Close the back of a small electronics housing, for good, against 3 m of pool water.

The housing is polycarbonate and open at the back, where it measures 55.5 x 37.5 mm outside with 4.7 mm corners. Its walls are 2.2 mm thick there, and a groove 1 mm wide and 0.4 deep runs along the middle of the rim. A circuit board inside comes within 2.9 mm of the rim's plane, and its two screw heads, 20 mm either side of the middle, within 1.1.

One jacketed lead, 4 mm in diameter, has to leave through your part, 7.5 mm from the middle toward one long side. It is sealed by a rubber grommet 7.4 mm across and 5 long, which should be pressed tighter by the water. There is about 10 mm of free height outside. The robot needs one, so 100,000 a year.

"For good" points to a weld, so the cap is moulded in polycarbonate like the housing. Screws and a gasket would need more rim than 2.2 mm.

The plate is 55.5 x 37.5 mm and 2 thick. At 3 m the water presses on it with about 55 N; as a plate resting on its rim it sees some 4 MPa. A lip 1 mm high fits the housing with 0.15 mm to spare on each side. It locates the cap and stays 1.9 mm clear of the board. Outside the lip, a bead 0.7 mm wide at its foot follows the rim's groove and directs the ultrasonic weld. It is 0.7 mm high, because the groove is 0.4 deep: with a bead of only 0.4 the plate would land on the rim just as the bead touches bottom, and nothing would melt or seal. At 0.7, 0.3 mm of it melts down, and the bead's 0.33 mm² of section still finds room in the groove.

For the lead, a round nipple stands 5 mm out from the plate with a 7 mm seat, which squeezes the grommet. The hole behind it is only 4.3 mm, so the water pushes the grommet against a shoulder and can't drive it through.

The part in CadQuery (millimetres):

```python
"""Panel cap. Closes the back of the housing. The rim's plane is z = 0, with the outside toward -z; the housing's middle lies at x = 0, y = -1.5."""

import math
import cadquery as cq

THICK = 3
THIN = 2
RIB = 1.5
DRAFT, DEEP_DRAFT = 1, 0.6
GAP = 0.3
POD_WALL, WELD_BEAD = 2.5, 0.7  # nominal wall of the dry room, which is the housing; height of the bead, of which 0.3 melts down
POD = (56, 38)
POD_Y = -1.5
POD_DEPTH = 18
PANEL_WIRES = (0, -7.5)
LEAD = 4
GROMMET = (7, 5)


def slope(degrees):
    return math.tan(math.radians(degrees))


def pad(width, height, radius, root, tip, draft=DRAFT):
    """A drafted block along z, with its size and corner radius given at the root."""
    outline = cq.Sketch().rect(width, height).vertices().fillet(radius)
    return cq.Workplane("XY", origin=(0, 0, root)).placeSketch(outline).extrude(tip - root, taper=draft)


def weld_bead(size, radius, foot, tip):
    """A ridge on z = 0 along the middle of a dry room's wall, so wide at its foot and at its tip."""
    flank = math.degrees(math.atan((foot - tip) / 2 / WELD_BEAD))
    outer = pad(size[0] + foot, size[1] + foot, radius + foot / 2, 0, WELD_BEAD, flank)
    inner = pad(size[0] - tip, size[1] - tip, radius - tip / 2, WELD_BEAD, 0, flank)
    return outer.cut(inner)


def pod_seam(size, depth):
    """The middle line of a dry room's rim."""
    return [v - POD_WALL - depth * slope(DRAFT) for v in size]


PANEL_SEAM = pod_seam(POD, POD_DEPTH - THICK)


def nipple():
    """The seat of a lead's grommet under a cap."""
    d, depth = GROMMET
    root_d = d + 2 * RIB + 2 * depth * slope(DRAFT)
    body = cq.Workplane("XY", origin=(0, 0, -THIN)).circle(root_d / 2).extrude(-depth, taper=DRAFT)
    core = cq.Workplane("XY", origin=(0, 0, -THIN - depth)).circle(d / 2).extrude(depth, taper=DEEP_DRAFT)
    return body.cut(core)


def pod_cap(size, seam, radius):
    """A cap with a lip that locates it in its dry room, and the bead that directs the ultrasonic weld."""
    lip = [v - 2 * POD_WALL - GAP for v in size]
    rim = pad(*lip, radius - POD_WALL, 0, 1, 3).cut(
        pad(lip[0] - 2.4, lip[1] - 2.4, radius - POD_WALL - 0.8, 1, 0, 3)
    )
    return (
        pad(size[0] - 0.5, size[1] - 0.5, radius - 0.25, 0, -THIN, 0)
        .union(rim)
        .union(weld_bead(seam, radius - 1.4, 0.7, 0.25))
    )


wires = (PANEL_WIRES[0], POD_Y + PANEL_WIRES[1], 0)

cap = (
    pod_cap(POD, PANEL_SEAM, 5)
    .translate((0, POD_Y, 0))
    .union(nipple().translate(wires))
    .cut(cq.Workplane("XY", origin=wires).circle((LEAD + GAP) / 2).extrude(-THIN))
)

result = cap
```
